Design the bracket that fixes a hobby servo to the upper-arm beam of an indoor training brace and stops the forearm at both ends of travel, 300 a year. From the elbow axis in the ears' seat (x to the hand, y front, z outward), the 20 mm wide case spans x −30.5 to 9.5 and z −10 to 26.5, with rear ear holes at x −34.5, y ±5; the beam starts at x −44, outer face z −14.6, with a slot 12.9 wide, 30.6 long and 12 deep, crossed by M4 bolts at x −49 and −69, z −20.6. The forearm hub turns below z −16, and the screw heads of the servo horn in it reach z −14.7 out to radius 12.1; at straight, its hook (top z −10.4) pushes toward the hand at x −4, y 17 and its lug (z −10 to −3.6) away from it at x −8, y −14, 510 N each on faces leaning 20°, the hook's also turned 12° so that it passes on the wearer's 98 N push toward the back, and at 135° the lug's far end arrives 52° forward of x.

Everything hangs on a tongue in the beam's slot, 12.7 mm wide and 11.6 deep, on the two bolts already there. A web 1.6 mm thick ties its root to the block's full width.

The servo sits between walls 4 mm thick and 21 high, 20.2 apart. Two cross bolts at x 11.6 draw them onto the case and close its open end; two pads, 0.7 mm proud, bear on the other end and can be filed for a longer case. The ear screws get 2.8 mm pilots.

Cheeks under the walls carry the stops. The front one swells to a 20.8 mm radius round the tooth, and the back one ends in a matching face, so the two 510 N forces act as a couple of 15.8 N m. The tooth also takes the 98 N push, 55 mm from the tongue's middle, which makes 21 N m there. PETG is printed on the outer face, where the ramp down to the tongue needs no support. Corners at tooth and tongue need a proof load.

CAD program (OpenSCAD, mm):

```openscad
/*
Motor adapter. Origin on the elbow axis, in the seat of the servo's ears.

The cheeks and their heights count z from the hub's outer face, which lies SEAT_Z below that seat; they are moved into place at the end.
*/

$fn = 96;
eps = 0.01;

PLAY = 0.2;  // push fit, across the joint
RELIEF = 0.4;  // keeps a face clear where screws or another face do the locating
LEAD_IN = 0.5;
CLEAR_M4 = 4.5;  // clearance hole
BOLT_D = 4;  // the cross bolts
SERVO_L = 40;
SERVO_W = 20;
SERVO_NOSE = 9.5;  // shaft to the nearer end of the case
SERVO_UP = 10;
SERVO_MID = SERVO_NOSE - SERVO_L / 2;
SERVO_TAIL = SERVO_NOSE - SERVO_L;
EAR_PITCH = 48;
EAR_ACROSS = 10;
COLLAR_H = 1.5;
SPLINE_H = 3.5;
HORN_FLOOR = 4;
CELL_W = 12.7;
FORK_WALL = 5;
LINK_W = CELL_W + 2 * FORK_WALL;
HUB_D = 36;
RECESS = 3;  // its depth
SEAT_Z = -RECESS + HORN_FLOOR + SPLINE_H + COLLAR_H + SERVO_UP;  // the walls' underside; the servo's rear ear seats on the bridge between them
WALL_T = 4;
WALL_H = 21;
POCKET_W = SERVO_W + PLAY;  // for a standard servo; two bolts draw the walls onto its case
POCKET_END = SERVO_TAIL - 0.7;  // takes a case of 39 to 41
PAD_W = 3;
PAD_SPAN = [1.5, 17.5];  // two pads on the pocket's end bear on the case; they are filed down for a longer one
ADAPTER_W = POCKET_W + 2 * WALL_T;
WALL_TIP = 17;  // beyond the elbow axis
CLAMP_X = SERVO_NOSE + (BOLT_D + PLAY) / 2;
CLAMP_HEIGHTS = [6, 16];  // the bolts lie along the case's other end, so that it can't rock on its ear
STEP_X = -42;  // where the block steps down,
CREASE_X = -50;  // the ramp begins
SHOULDER_X = -58.5;  // and the shoulders end
STEP = 14.6;  // underside of the walls to the beam, in whole layers; the wearer's skin then lies over 4 off the turning link
EAR_PILOT = 2.8;  // for tapping screws 3.5
EAR_PILOT_DEPTH = 12.5;
STOP_LEAN = 20;  // both pairs lie square to the line from hub to wrist, so the hook is undercut and holds the hub level
RIB_H = 5.6;  // the hook and the lug's heel pass under the servo's case and the cheeks, the lug under its front ear
LUG_H = 12.4;
SOLE_Z = RIB_H + RELIEF;  // the cheeks' underside
HOOK_X = -4;  // its face at the rim, turned so that it takes the push itself too
HOOK_TURN = 12;
CHEEK_R = 21;  // how far the front cheek swells round the tooth
LUG_X = -8;
TOOTH_INSIDE = 12.6;  // up to the tip's height it keeps clear of the horn's screws
TOOTH_TIP = 2;
TOOTH_BACK = 52;  // its angle from the straight forearm
BEAM_T = 12;
BEAM_END = -44;  // its forked end, from the elbow axis
TONGUE_W = CELL_W;
GUSSET_T = STEP_X - BEAM_END - RELIEF;  // a web in front of the beam's end ties the tongue's root to the block's whole width
CUFF_W = 30;
BOLT_PITCH = 20;
TAB_T = 4.5;
TABS_W = LINK_W + PLAY + 2 * TAB_T;
CUFF_ALONG = -CUFF_W / 2;  // its middle, from the beam's forked end

REACH = 200;  // larger than the part
foot = BEAM_END - CUFF_W;
sole = -STEP - BEAM_T + RELIEF;
shoulder = WALL_H - (WALL_H + STEP) * (CREASE_X - SHOULDER_X) / (CREASE_X - foot);


// An (x, z) profile, extruded to width w about the middle
module side_profile(w) {
    rotate([90, 0, 0]) linear_extrude(w, center = true) children();
}

// A (y, z) profile, extruded from x over length l
module end_profile(x, l) {
    translate([x, 0, 0]) rotate([90, 0, 90]) linear_extrude(l) children();
}

// Everything under z = 0
module below() {
    translate([-REACH / 2, -REACH / 2, -REACH]) cube(REACH);
}

// Holes across a link, at [x, z]
module cross_holes(places, d) {
    for (p = places)
        translate([p[0], 0, p[1]]) rotate([90, 0, 0])
            cylinder(d = d, h = TABS_W + 1, center = true);
}

function bolt_pair(x, z) = [[x - BOLT_PITCH / 2, z], [x + BOLT_PITCH / 2, z]];

module hook_way() {
    intersection() {
        translate([0, 0, SOLE_Z]) below();
        translate([HOOK_X, HUB_D / 2, 0]) rotate([0, 0, -HOOK_TURN]) rotate([0, 90 + STOP_LEAN, 0]) below();
    }
}

// Deepens the front wall, and swells from the block to the tooth; its inner edge leads the servo in.
module front_cheek() {
    inside = POCKET_W / 2;
    outside = ADAPTER_W / 2;
    top = SEAT_Z + LEAD_IN;
    steps = 24;
    crown = [for (i = [0:steps])
        let (a = TOOTH_BACK + (90 - TOOTH_BACK) * i / steps)
        (CHEEK_R - PLAY) * [cos(a), sin(a)]];
    difference() {
        intersection() {
            end_profile(STEP_X - 1, -2 * STEP_X)
                polygon([[inside, top], [inside, SOLE_Z + 2 * LEAD_IN], [TOOTH_INSIDE, TOOTH_TIP], [TOOTH_INSIDE, RELIEF],
                         [CHEEK_R, RELIEF], [CHEEK_R, top + outside - CHEEK_R], [outside, top]]);
            translate([0, 0, -1]) linear_extrude(top + 2)
                polygon(concat(crown, [[STEP_X, outside], [STEP_X - eps, outside], [STEP_X - eps, 0], [0, 0]]));
        }
        hook_way();
    }
}

// A gusset under the back wall, whose end flares out to the hub's rim.
module back_cheek() {
    inside = POCKET_W / 2;
    outside = ADAPTER_W / 2;
    top = SEAT_Z + LEAD_IN;
    rim = HUB_D / 2;
    intersection() {
        end_profile(STEP_X - 1, -2 * STEP_X)
            polygon([[-inside, top], [-inside - LEAD_IN, SOLE_Z], [-rim, SOLE_Z], [-rim, LUG_H], [-outside, top]]);
        side_profile(2 * rim + 2)
            polygon([[STEP_X, top], [STEP_X, SEAT_Z], [-rim, SOLE_Z], [0, SOLE_Z], [0, top]]);
        translate([0, 0, -1]) linear_extrude(top + 2) {
            circle(rim);
            translate([STEP_X - 1, -outside]) square([1 - STEP_X, ADAPTER_W]);
        }
        translate([LUG_X, 0, SOLE_Z]) rotate([0, 90 + STOP_LEAN, 0]) below();
    }
}

module block() {
    side_profile(ADAPTER_W)
        polygon([[WALL_TIP, 0], [WALL_TIP, WALL_H], [CREASE_X, WALL_H], [SHOULDER_X, shoulder],
                 [SHOULDER_X, -STEP], [STEP_X, -STEP], [STEP_X, 0]]);
}

// Ramp and tongue, chamfered round the underside
module tongue() {
    half = TONGUE_W / 2;
    intersection() {
        side_profile(TONGUE_W + 2)
            polygon([[SHOULDER_X, shoulder], [foot, -STEP], [foot, sole + LEAD_IN], [foot + LEAD_IN, sole],
                     [STEP_X - LEAD_IN, sole], [STEP_X, sole + LEAD_IN], [STEP_X, -STEP], [CREASE_X, 0]]);
        end_profile(foot - 1, STEP_X - foot + 2)
            polygon([[-half, WALL_H], [-half, sole + LEAD_IN], [-half + LEAD_IN, sole],
                     [half - LEAD_IN, sole], [half, sole + LEAD_IN], [half, WALL_H]]);
    }
}

module gusset() {
    tip = sole + 2 * LEAD_IN;
    end_profile(STEP_X - GUSSET_T, GUSSET_T)
        polygon([[ADAPTER_W / 2, -STEP], [ADAPTER_W / 2, -STEP + eps], [-ADAPTER_W / 2, -STEP + eps],
                 [-ADAPTER_W / 2, -STEP], [-TONGUE_W / 2, tip], [TONGUE_W / 2, tip]]);
}

// The servo's pocket, with a chamfered mouth
module pocket() {
    half = POCKET_W / 2;
    flare = LEAD_IN + eps;
    intersection() {
        end_profile(POCKET_END - 2, WALL_TIP - POCKET_END + 4)
            polygon([[-half - flare, -eps], [half + flare, -eps], [half, LEAD_IN], [half, WALL_H + 1],
                     [-half, WALL_H + 1], [-half, LEAD_IN]]);
        side_profile(POCKET_W + 4)
            polygon([[POCKET_END - flare, -eps], [WALL_TIP + 1, -eps], [WALL_TIP + 1, WALL_H + 1],
                     [POCKET_END, WALL_H + 1], [POCKET_END, LEAD_IN]]);
    }
}

module pad() {
    low = PAD_SPAN[0];
    high = PAD_SPAN[1];
    side_profile(PAD_W)
        polygon([[POCKET_END - eps, low - 2 * LEAD_IN], [POCKET_END, low - 2 * LEAD_IN], [SERVO_TAIL, low],
                 [SERVO_TAIL, high], [POCKET_END, high + 2 * LEAD_IN], [POCKET_END - eps, high + 2 * LEAD_IN]]);
}

difference() {
    union() {
        difference() {
            union() {
                block();
                tongue();
                gusset();
            }
            pocket();
        }
        for (side = [-1, 1])
            translate([0, side * EAR_ACROSS / 2, 0]) pad();
        translate([0, 0, -SEAT_Z]) {
            front_cheek();
            back_cheek();
        }
    }
    cross_holes([for (z = CLAMP_HEIGHTS) [CLAMP_X, z]], CLEAR_M4);
    cross_holes(bolt_pair(BEAM_END + CUFF_ALONG, -STEP - BEAM_T / 2), CLEAR_M4);
    for (side = [-1, 1])  // the ear's screws
        translate([SERVO_MID - EAR_PITCH / 2, side * EAR_ACROSS / 2, -eps])
            cylinder(d = EAR_PILOT, h = EAR_PILOT_DEPTH + eps);
}
```
